Two 10 x 22 x 6 ball bearings on a 10 mm journal must run with no end play and a light preload. Their outer rings rest on opposite sides of a 1.1 mm land, and this part sets the gap between their inner rings, which are 13.8 mm across with shields starting at 14.4 mm. The pair's axial clearance is about 0.1 mm but differs from set to set, and a press and a circlip close the stack; 10,000 reducers a year need one each.

The inner rings have to come closer together than the outer ones by the pair's clearance, which ends the play, and by a trace more, at most one step of 0.02 mm, which gives the light preload. The middle size is therefore 1.1 less 0.1, or 1.0 mm.

Since the clearance varies, one thickness cannot suit every pair. I blank the ring from precision DC01 strips of several thicknesses and sort it from 0.9 to 1.1 mm in steps of 0.02, so that the fitter can gauge a set and pick the right one. That is cheaper than grinding each spacer to size. The ring is only squeezed between two flat faces and turns with them, so plain soft steel is enough.

The 10.1 mm bore slides over the journal. The outside is 13.2 mm, within the inner rings' faces and well clear of the standing shields.

CAD program (CadQuery, mm):

```python
"""Bearing spacer."""

import cadquery as cq

BEARING_BORE = 10.0
SPACER_T = 1.0  # chosen from 0.9 to 1.1 in steps of 0.02 for a light preload; this program draws only the middle one
SPACER_D = 13.2
SPACER_BORE = BEARING_BORE + 0.1
d = SPACER_D
bore = SPACER_BORE
thickness = SPACER_T

ring = cq.Workplane("XY").circle(d / 2).circle(bore / 2).extrude(thickness)

result = ring
```
